Each end of a wound stator needs a piece that keeps the coils off the steel and in place. 40,000 a year. Heights are from the stack's end face, radii from the axis.

- Six teeth, 7.2 mm wide; the slots run from radius 16.2 to 23. Their backs are flat, 17.4 mm wide across each tooth.
- The winding needle runs in the slots' openings, which are 2.6 mm wide and must stay free.
- Slot film takes 0.3 mm beside each tooth and stands 0.6 mm above the face.
- Coils of 0.8 mm wire build up 5.5 mm over whatever caps the tooth. They are wound under tension and reach 115 °C.
- The stack has 2.0 mm holes at radius 25, at plus and minus 60 degrees.
- A casting's key at 180 degrees, 2 mm wide at its tip and reaching in to radius 24.4, must line up with the stator. Its tip is at height 1.5, and it widens 2 degrees a side.
- The 29 mm rotor passes through.
- Room: height 7.8; radius 26.4, but 24.1 at 0, 120 and 240 degrees.
- One tool must serve both ends of the stator.

The coils' heat and the winding tension call for a stiff plastic, so the piece is moulded in PA6-GF30.

Each tooth gets a cap 1.6 mm thick and 7.8 mm wide, which covers the film beside it. Its edges are rounded by 0.8 mm so that the wire bends without a nick. Coil and cap reach 7.1 mm, so the guards on both sides are 7.2 mm high, 0.6 mm inside the room. The inner guards start at radius 15.3, 0.8 mm clear of the rotor. A rebate 0.8 mm deep takes the film's ends.

Two 1.9 mm pegs, 3 mm long, locate the piece. At 180 degrees a fork with a 2.4 mm gap takes the key. Pegs and fork are symmetrical about the line through the fork, so the same moulding, turned over, fits the other end.

The part in FreeCAD (millimetres):

```python
"""End insulator. Caps the teeth and the liners' ends, and guards the coils out to the slots' openings."""

import math
import FreeCAD as App
import Part
from FreeCAD import Vector

EDGE = 0.3  # broken edges and lead-ins
DRAFT_OUT = 1
TEETH = 6
TOOTH_W, SHOE_AT, YOKE_AT, YOKE_FLAT = 7.2, 16.2, 23, 17.4
SLOT_OPENING = 2.6
LINER_T = 0.25
LINER_PLAY = 0.05
LINED = LINER_T + LINER_PLAY
CAP_T, CAP_EDGE, GUARD_H, GUARD_T, LINER_REBATE = 1.6, 0.8, 7.2, 1.2, 0.8  # the insulator's tooth caps and coil guards
PEG_ANGLES, PEG_AT, PEG_D, PEG_HOLE, PEG_L, PEG_EAR = (60, -60), 25, 1.9, 2, 3, (3.4, 1)  # the insulators fit the stack one way only
KEY_ANGLE = 180
FORK_GAP, FORK_T, FORK_R = 2.4, 1.2, 25.9  # the fork takes the casting's key, and clocks the insulator to it within 0.3 degrees


def slope(length, degrees):
    return length * math.tan(math.radians(degrees))


def polar(radius, degrees):
    return radius * math.cos(math.radians(degrees)), radius * math.sin(math.radians(degrees))


def turned(shape, degrees):
    return shape.rotated(Vector(0, 0, 0), Vector(0, 0, 1), degrees)


def corner_at(corners, i):
    """A corner's place, the directions to its neighbours, and half the angle between them."""
    at, before, after = [Vector(corners[k % len(corners)][0], corners[k % len(corners)][1], 0) for k in (i, i - 1, i + 1)]
    before = (before - at).normalize()
    after = (after - at).normalize()
    return at, before, after, before.getAngle(after) / 2


def outline(*corners):
    """A wire through corners (u, v), or (u, v, radius) where they are rounded."""
    stops = []
    for i, (u, v, *radius) in enumerate(corners):
        at, before, after, angle = corner_at(corners, i)
        if radius:
            r = radius[0]
            start = at + before * (r / math.tan(angle))
            middle = at + (before + after).normalize() * (r / math.sin(angle) - r)
            end = at + after * (r / math.tan(angle))
            stops.append((start, Part.Arc(start, middle, end).toShape(), end))
        else:
            stops.append((at, None, at))
    edges = []
    for i, (start, arc, end) in enumerate(stops):
        edges.append(Part.LineSegment(stops[i - 1][2], start).toShape())
        if arc:
            edges.append(arc)
    return Part.Wire(edges)


def prism(corners, height):
    return Part.Face(outline(*corners)).extrude(Vector(0, 0, height))


def drafted(corners, degrees):
    """A convex outline raised to the guards' height, drawing in by the draft."""
    inset = slope(GUARD_H, degrees)
    top = []
    for i, (u, v, *radius) in enumerate(corners):
        at, before, after, angle = corner_at(corners, i)
        moved = at + (before + after).normalize() * (inset / math.sin(angle))
        top.append((moved.x, moved.y, *[r - inset for r in radius]))
    return Part.makeLoft([outline(*corners), outline(*top).translated(Vector(0, 0, GUARD_H))], True, True)


def slot_side(inset=0):
    """The corners of one side of a slot, beside the tooth that lies along x: shoe, yoke, and the end of the yoke's flat."""
    tooth = TOOTH_W / 2 + inset
    return [(SHOE_AT + inset, tooth), (YOKE_AT - inset, tooth), (YOKE_AT - inset, YOKE_FLAT / 2 - slope(inset, 90 / TEETH))]


def both_sides(corners):
    """The corners, followed by their mirror image in the middle of the slot."""
    c, s = polar(1, 360 / TEETH)
    return corners + [(c * x + s * y, s * x - c * y) for x, y in reversed(corners)]


def opening_edge(x):
    """A point on the edge of the slot's opening, which is also the lane of the winding needle."""
    return x, slope(x, 180 / TEETH) - SLOT_OPENING / 2 / math.cos(math.pi / TEETH)


def liner_rebate():
    """The room for a liner's end, under the insulator."""
    return prism(both_sides([opening_edge(SHOE_AT), *slot_side()]), LINER_REBATE)


def yoke_ring(inset):
    """The twelve corners of the slots' backs, all round the stator."""
    x, y = slot_side(inset)[2]
    return [polar(math.hypot(x, y), 360 / TEETH * k + side * math.degrees(math.atan2(y, x))) for k in range(TEETH) for side in (-1, 1)]


shoe, yoke, half = SHOE_AT + LINED, YOKE_AT - LINED, TOOTH_W / 2 + LINED
guard = [(*opening_edge(shoe - GUARD_T), EDGE), (*opening_edge(shoe), EDGE)]

cap = Part.makeBox(yoke - shoe + GUARD_T, 2 * half, CAP_T, Vector(shoe - GUARD_T / 2, -half, 0))
cap = cap.makeFillet(CAP_EDGE, [e for e in cap.Edges if e.CenterOfMass.z > CAP_T - 0.01 and abs(e.CenterOfMass.y) > half - 0.01])
tooth = cap.fuse(drafted([(x, -y, radius) for x, y, radius in guard] + guard[::-1], DRAFT_OUT)).removeSplitter()

ear = prism([
    (YOKE_AT + EDGE, -PEG_EAR[0] / 2),
    (PEG_AT + PEG_HOLE / 2, -PEG_EAR[0] / 2, 1),
    (PEG_AT + PEG_HOLE / 2, PEG_EAR[0] / 2, 1),
    (YOKE_AT + EDGE, PEG_EAR[0] / 2),
], PEG_EAR[1])
pin = Part.makeCylinder(PEG_D / 2, PEG_L, Vector(PEG_AT, 0, -PEG_L))
pin = pin.makeChamfer(EDGE, [e for e in pin.Edges if e.CenterOfMass.z < -PEG_L + 0.01])
peg = ear.fuse(pin)

insulator = drafted(yoke_ring(LINED - GUARD_T), DRAFT_OUT).cut(drafted(yoke_ring(LINED), -DRAFT_OUT))
angles = [360 / TEETH * k for k in range(TEETH)]
insulator = insulator.multiFuse([turned(tooth, angle) for angle in angles]).removeSplitter()
rebate = liner_rebate()
for angle in angles:
    insulator = insulator.cut(turned(rebate, angle))

# fork for the casting's key
fork = []
for side in (1, -1):
    y = side * (FORK_GAP + FORK_T) / 2
    prong = drafted([
        (YOKE_AT + EDGE, y - FORK_T / 2),
        (FORK_R, y - FORK_T / 2),
        (FORK_R, y + FORK_T / 2),
        (YOKE_AT + EDGE, y + FORK_T / 2),
    ], DRAFT_OUT)
    fork.append(turned(prong, KEY_ANGLE))

insulator = insulator.multiFuse([turned(peg, angle) for angle in PEG_ANGLES] + fork).removeSplitter()

result = insulator
Part.show(result)
```
